Vertical shaft that drives one rotor of a mulching mower. Heights count from the cutting plane, in mm.

- Bearings: two 6205 (25 × 52 × 15), at 51 to 66 and 109 to 124. They are pressed on from either end before the shaft goes into its housing.
- Below: blade carrier, bore 25, from 5 to 36, with an 8 mm keyway.
- Above: belt pulley, bore 25, from 139 to 182, with the same keyway.
- Seal sleeves 15 long fill the gaps beside the bearings.
- Carrier and pulley are each clamped endwise against their sleeve.
- Speed 3000 rpm. Torque up to 65 N m if one rotor takes all the engine's power.
- Worst case: a lost blade leaves 4.0 kN turning at height 2.
- Wet grass, grit, shocks.
- Yearly need: 600.

A lost blade matters more than torque. The 4.0 kN act 56.5 mm below the middle of the lower bearing: 226 N m on a 25 mm shaft of 1534 mm³ is 147 MPa. C45 carries that without hardening, and it turns well from 32 mm bar.

A 31 mm collar from 66 to 109 gives each bearing a shoulder. Outside it the shaft is 25 mm all the way, so bearings, sleeves, carrier and pulley go on from their own end. The bearing seats are held to 0 to +0.015 mm, a light press.

Each end has a key seat 25 mm long and 4 mm deep. At 65 N m a key takes 5.2 kN on about 17 × 3 mm, or 102 MPa.

M12 threads, 26 mm deep, take the end screws. The shaft runs from 6.5 to 180.5, stopping 1.5 mm inside carrier and pulley, so the screws clamp those parts and not the shaft's own ends.

The model, in CadQuery:

```python
"""Spindle."""

import cadquery as cq

PITCH = {3: 0.5, 4: 0.7, 5: 0.8, 6: 1, 8: 1.25, 10: 1.5, 12: 1.75, 14: 2}
TAP_DRILL = {6: 5, 8: 6.8, 10: 8.5, 12: 10.2}

B6205 = (25, 52, 15)
SPACER_L = 15
SHAFT_D = B6205[0]
COLLAR_D = 31
KEY_W = 8
KEY_H = 7
KEY_DEEP = 4
BAR_Z = 5
SPINDLE_BEARINGS = (51, 109)
PULLEY_Z = SPINDLE_BEARINGS[1] + B6205[2] + SPACER_L
PULLEY_L = 43
SPINDLE_SHAFT = (BAR_Z + 1.5, PULLEY_Z + PULLEY_L - 1.5)
SPINDLE_KEY, SPINDLE_KEYS = 25, (22, 162)

TAP_DEEP = 26  # of the M12 threads in shaft ends


def round_bar(d, span, chamfer):
    """A round bar about z, chamfered at both ends."""
    return (
        cq.Workplane("XY", origin=(0, 0, span[0]))
        .circle(d / 2)
        .extrude(span[1] - span[0])
        .faces("<Z or >Z")
        .edges()
        .chamfer(chamfer)
    )


def collared(d, collar, span, ends):
    """A shaft with a collar between its two bearings."""
    return round_bar(d, ends, 1).union(round_bar(collar, span, 0.5))


def tapped_hole(d, deep):
    """A blind thread down from z = 0, with the tap drill's hole and point under it."""
    core, drilled = TAP_DRILL[d] / 2, deep + 3 * PITCH[d]
    return (
        cq.Workplane("XZ")
        .polyline([(0, 0), (0, -drilled - 0.6 * core), (core, -drilled), (core, -deep), (d / 2, -deep), (d / 2, 0)])
        .close()
        .revolve(360, (0, 0), (0, 1))
    )


def key_seats(length, places):
    return (
        cq.Workplane("YZ")
        .workplane(offset=SHAFT_D / 2 - KEY_DEEP)
        .pushPoints([(0, z) for z in places])
        .slot2D(length, KEY_W, 90)
        .extrude(KEY_H)
    )


def make_spindle():
    low, high = SPINDLE_SHAFT
    thread = tapped_hole(12, TAP_DEEP)
    return (
        collared(SHAFT_D, COLLAR_D, (SPINDLE_BEARINGS[0] + B6205[2], SPINDLE_BEARINGS[1]), SPINDLE_SHAFT)
        .cut(key_seats(SPINDLE_KEY, SPINDLE_KEYS))
        .cut(thread.rotate((0, 0, 0), (1, 0, 0), 180).translate((0, 0, low)))
        .cut(thread.translate((0, 0, high)))
    )


result = make_spindle()
```
